This member ties two posts of a travelling gantry together, one at each end of the machine. The wheels float sideways on their rails, so the floor doesn't hold the posts. A load hung inboard spreads their feet, and this member takes 750 N of pull.

Measure from the floor and the gantry's centreline. The posts' inner faces are 600 mm either side. A stack 1,200 mm high passes underneath, and the main end beam starts 1,640 mm up.

At one end of the machine it also holds the two lower M8 weld studs of a 20 kg cabinet. They stand on its outer side, 1,385 mm up, at 345 and 585 mm left of centre, seen from inside the machine. Expect knocks from the side. We build 120 gantries a year, so 240 of these.

The pull is small: 750 N on roughly 670 mm² of tube is about 1 MPa. Stiffness against sideways knocks and a good face for the studs settle the section.

I take 80 x 40 x 3 rectangular tube in S235 and stand the 80 upright. Its second moment that way is about 530,000 mm⁴, three times what it has lying flat, so its welded ends hold the posts square much better. The 80 mm face also leaves plenty of flat on both sides of the stud line, and a 3 mm wall takes M8 weld studs.

It is sawn square to 1,200 mm, the distance between the posts, and welded all round. The two ends of the machine use the same plain piece; the studs are added only where the cabinet hangs.

CAD program (build123d, mm):

```python
"""Crossbar, along z from its left end at the post's inner face.

x is up on the machine: the 80 side stands upright, with its middle 1,383 mm above the floor.
The bar's outer side is flush with the posts' outer faces.
"""

from collections import namedtuple
from build123d import *

Tube = namedtuple("Tube", "w h wall r")
POST_TUBE = Tube(120, 120, 3, 6)
SILL_TUBE = Tube(80, 40, 3, 5)
WIDTH = 1440
OUT_X = WIDTH / 2
IN_X = OUT_X - POST_TUBE.w
section = SILL_TUBE
length = 2 * IN_X

with BuildPart() as part:
    with BuildSketch():
        RectangleRounded(section.w, section.h, section.r)
        RectangleRounded(section.w - 2 * section.wall, section.h - 2 * section.wall, section.r - section.wall, mode=Mode.SUBTRACT)
    extrude(amount=length)

result = part.part
```
